Every joint of a robot's water monitors is turned by a worm, and the same worm must fit all of them. Distances are in mm along its axis from the point nearest the wheel's axis.

- Wheels: throated bronze, module 2.5, 46 or 50 teeth, cut for a single-start worm of 30 pitch diameter.
- Peak torque at the 50-tooth wheel: 300 N m, either way. The joint must stay put with the motor off.
- Bronze bushes, 18 bore with 0.4 chamfers, from 30 to 44 on each side, also take the thrust on their inner ends.
- The worm goes in from the motor's side, through a 36 bore.
- The motor's hub starts at 53, and its flatted bore reaches from 54 to 75. On the other side a hand knob's bore covers 78 to 97. Both have a 14 bore with a flat 5.5 from the axis.
- Grease, with some water. 160 a year.

Staying put without power decides the gear: one start on a 30 mm pitch diameter gives a lead angle of 4.8°. That holds as long as friction stays above about 0.08, which needs testing under a shaking jet.

The thread is 35 outside, so it passes the 36 bore, and 36 long, over four turns. Peak thrust is 300 N m / 62.7 mm = 4.8 kN. Collars of 23.5 carry it to the bushes on about 156 mm² each, or 31 MPa on the bronze.

I turn it from 420 stainless bar and cut the thread with a form tool. Hardened to 50 HRC it outlasts the bronze wheel, and under grease it resists rust. The journals are ground to 17.95 after hardening, for 0.05 of play.

Both ends are 13.96 with a 20 mm flat. The motor's end stops at 74 and the knob's at 97.

The part in CadQuery (millimetres):

```python
"""Worm."""

import math
import cadquery as cq

MODULE = 2.5
WORM_D = 30
BACKLASH = 0.2
HELIX = math.degrees(math.asin(MODULE / WORM_D))
WORM_LEAD = round(math.pi * MODULE / math.cos(math.radians(HELIX)), 3)
BARREL_HALF = 50
WORM_BUSH = (30, 44)
WORM_JOURNAL = 18
WORM_END = 14
WORM_FLAT = 5.5
FLAT_L = 20
WORM_Z, WORM_THREAD, WORM_PLAY = (-97, 74), 18, 0.05
WORM_ROOT, WORM_TIP = WORM_D / 2 - 1.25 * MODULE, WORM_D / 2 + MODULE
worm_gap = lambda r: WORM_LEAD / 2 + BACKLASH + 2 * (r - WORM_D / 2) * math.tan(math.radians(20))


def worm_blank():
    """Before its thread is cut."""
    collar, journal, end, thrust = WORM_ROOT - 0.125, (WORM_JOURNAL - WORM_PLAY) / 2, WORM_END / 2 - 0.02, WORM_BUSH[0] - 0.1
    shoulder = BARREL_HALF + 2
    half = [
        (end, shoulder),
        (journal - 0.5, shoulder),
        (journal, shoulder - 0.5),
        (journal, thrust),
        (collar, thrust),
        (collar, WORM_THREAD),
        (WORM_TIP - 2, WORM_THREAD),
        (WORM_TIP, WORM_THREAD - 2),
    ]
    points = [
        (0, WORM_Z[1]),
        (end - 0.8, WORM_Z[1]),
        (end, WORM_Z[1] - 0.8),
        *half,
        *[(r, -z) for r, z in half[::-1]],
        (end, WORM_Z[0] + 0.8),
        (end - 0.8, WORM_Z[0]),
        (0, WORM_Z[0]),
    ]
    return cq.Workplane("XZ").polyline(points).close().revolve(360, (0, 0, 0), (0, 1, 0))


def make_worm():
    groove = [(r, s * worm_gap(r) / 2) for r, s in ((WORM_ROOT, -1), (WORM_TIP + 0.5, -1), (WORM_TIP + 0.5, 1), (WORM_ROOT, 1))]
    helix = cq.Wire.makeHelix(WORM_LEAD, WORM_LEAD, WORM_D / 2)
    turn = cq.Workplane("XZ").polyline(groove).close().sweep(cq.Workplane(obj=helix), isFrenet=True)

    worm = worm_blank()
    for k in range(-4, 3):
        worm = worm.cut(turn.translate((0, 0, (k + 0.5) * WORM_LEAD)))
    for z in (WORM_Z[0], WORM_Z[1] - FLAT_L):
        flat = cq.Workplane("XY").box(10 - WORM_FLAT, 20, FLAT_L, centered=(False, True, False))
        worm = worm.cut(flat.translate((WORM_FLAT, 0, z)))
    return worm


result = make_worm()
```
